Needed: 60,000 gaskets a year to keep coolant out between a connector's flat underside and the plastic tower it is screwed to. From the tower's centre, its top measures 24.8 × 18.4 mm; the opening in it is 21 × 14.2 mm, with a boss in each corner beyond x 6.7 and y 3.5 mm, its inner corner rounded to 3 mm. Screws pass at x ±10.2, y ±7 mm, and pads 4.1 mm square, centred at ±10.35 and ±7.15, hold the faces 1.15 mm apart. The joint is static, at up to about 90 °C.

Both faces are flat and the pads fix the gap, so a flat gasket is enough. It is cut from nitrile sheet in one stroke of a steel-rule die, a far cheaper tool than a mould. Nitrile withstands the coolant and the heat.

The sheet is 1.5 mm thick. At a 1.15 mm gap it is squeezed by 23 %.

A plain rectangle would have the screws running through it, and each hole would be a leak. So the corners are notched 4.1 mm deep, and the rubber runs round the inside of the pads along the edge of each boss. All four screws then lie outside the seal. The band is 1.5 mm wide there and 1.8 to 2 mm along the straight sides. The notches clear the pads by 0.1 mm, so the pads also hold the gasket in place while the connector is set down. The outside stays about 0.1 mm within the tower's edge.

The part in FreeCAD (millimetres):

```python
"""Encoder gasket. A flat frame on the cover's tower, notched so that all four screws lie outside it."""

import FreeCAD as App
import Part
from FreeCAD import Vector

LEAD_IN = 0.4
COVER_WALL = 2
TOWER_W, TOWER_L = 25, 18.6
TOWER_BOSS = 5.8
TOWER_BOSS_R = 3
GASKET_T = 1.5
GASKET_BAND = 1.5


def centred_box(width, length):
    """A box as thick as the gasket, centred on the z axis."""
    return Part.makeBox(width, length, GASKET_T, Vector(-width / 2, -length / 2, 0))


def corner_posts(size, radius):
    """A square post with rounded corners on each corner of the tower."""
    box = centred_box(size, size)
    upright = [e for e in box.Edges if e.BoundBox.ZLength > GASKET_T / 2]
    post = box.makeFillet(radius, upright)
    return [
        post.translated(Vector(x, y, 0))
        for x in (-TOWER_W / 2, TOWER_W / 2)
        for y in (-TOWER_L / 2, TOWER_L / 2)
    ]


def tower_opening():
    """The way through the cover's tower, which leaves a boss in each corner."""
    opening = centred_box(TOWER_W - 2 * COVER_WALL, TOWER_L - 2 * COVER_WALL - LEAD_IN)
    return opening.cut(corner_posts(2 * TOWER_BOSS, TOWER_BOSS_R))


notch = 2 * (TOWER_BOSS - GASKET_BAND)
gasket = centred_box(TOWER_W - LEAD_IN, TOWER_L - LEAD_IN)
gasket = gasket.cut(tower_opening())
gasket = gasket.cut(corner_posts(notch, TOWER_BOSS_R - GASKET_BAND))

result = gasket
Part.show(result)
```
